The side net of a table tennis robot is a 0.5 mm polyester mesh whose straight lower edge, 1,406 mm long, rises slightly from just above the table at the catch net to a rubber loop near the table's own net. That cut edge needs a reinforcement that keeps it from fraying and stretching under the loop's light pull, and that folds with the net; 20 mm at each end must stay free for the corner seams. Two nets go with each robot, which makes 6,000 a year.

A strip of black woven cloth, 0.6 mm thick and sewn flat along the edge, takes the pull that open mesh would stretch under. It stays as soft as the net, so the two fold together.

I make it 14 mm wide, enough for a row of stitching near each long edge. It stops 24 mm short of both ends of the net's edge, clear of the corner seams, where more layers would make a thick lump under the needle. That leaves 1,406 - 48 = 1,358 mm.

The strip is a plain rectangle without folds. It is cut by laser.

CAD program (build123d, mm):

```python
"""Side hem."""

import math
from build123d import *

TABLE_Z = 350
BASE_REAR = 143
RIM_OUT = 3
ARM_PIVOT = (115, 74)
ARM_L = 636
ARM_ANGLE = 30
UPRIGHT_LEG = 85
UPRIGHT_ANGLES = (60, 87)
UPRIGHT_BEND_R = 150
UPRIGHT_L = 422
CLOTH_T = 0.6
MESH_T = 0.5
HEM_Z = 378
BINDING_W = 14
SEAM_W = 12
TAPE_T = 0.8
SIDE_NET_TIP = (880, -1250, 440)


def tan(degrees):
    return math.tan(math.radians(degrees))


def polar(r, degrees, about=(0, 0)):
    return about[0] + r * math.cos(math.radians(degrees)), about[1] + r * math.sin(math.radians(degrees))


def level(z):
    return Plane.XY.offset(z)


def outline(points, plane=Plane.XY):
    """A sketch through (x, y) corners; a third number rounds that corner."""
    area = sum(a[0] * b[1] - a[1] * b[0] for a, b in zip(points, [*points[1:], points[0]]))
    with BuildSketch(plane) as sketch:
        Polygon(*[p[:2] for p in (points if area > 0 else points[::-1])], align=None)
        for x, y, *r in points:
            if r:
                fillet(sketch.vertices().sort_by_distance((x, y, 0))[0], r[0])
    return sketch.sketch


def panel(x0, x1, y0, y1, z=0, r=0):
    return outline([(x, y, r) if r else (x, y) for x, y in ((x0, y0), (x1, y0), (x1, y1), (x0, y1))], level(z))


ARM_TIP = polar(ARM_L, ARM_ANGLE, ARM_PIVOT)
UPRIGHT_BEND = UPRIGHT_ANGLES[1] - UPRIGHT_ANGLES[0]
UPRIGHT_KNEE = polar(2 * UPRIGHT_BEND_R * math.sin(math.radians(UPRIGHT_BEND / 2)), sum(UPRIGHT_ANGLES) / 2, polar(UPRIGHT_LEG, UPRIGHT_ANGLES[0], ARM_TIP))
UPRIGHT_TOP = polar(UPRIGHT_L, UPRIGHT_ANGLES[1], UPRIGHT_KNEE)
TROUGH_REAR = BASE_REAR + RIM_OUT + 0.9
NET_Y = TROUGH_REAR - 2 * TAPE_T - MESH_T  # its front face
NET_FOOT = (UPRIGHT_KNEE[0] - (UPRIGHT_KNEE[1] - HEM_Z) / tan(UPRIGHT_ANGLES[1]), HEM_Z)


def side_net_plane(side):
    """Along the upright's top part from the net's lower corner, and through the tip."""
    foot, top = (Vector(side * (x - 0.6), NET_Y, z) for x, z in (NET_FOOT, UPRIGHT_TOP))
    tip = Vector(side * SIDE_NET_TIP[0], *SIDE_NET_TIP[1:])
    return Plane(foot, top - foot, (top - foot).cross(tip - foot))


def side_hem_run():
    """The ends of the side net's lower edge."""
    tip = side_net_plane(1).to_local_coords(Vector(*SIDE_NET_TIP))
    return Vector(tip.X - 14, tip.Y), Vector(TABLE_Z + 3 - HEM_Z, 0)


start, end = side_hem_run()
with BuildPart() as tape:
    extrude(panel(2 * SEAM_W, round((end - start).length) - 2 * SEAM_W, 0, BINDING_W), CLOTH_T)

result = tape.part
```
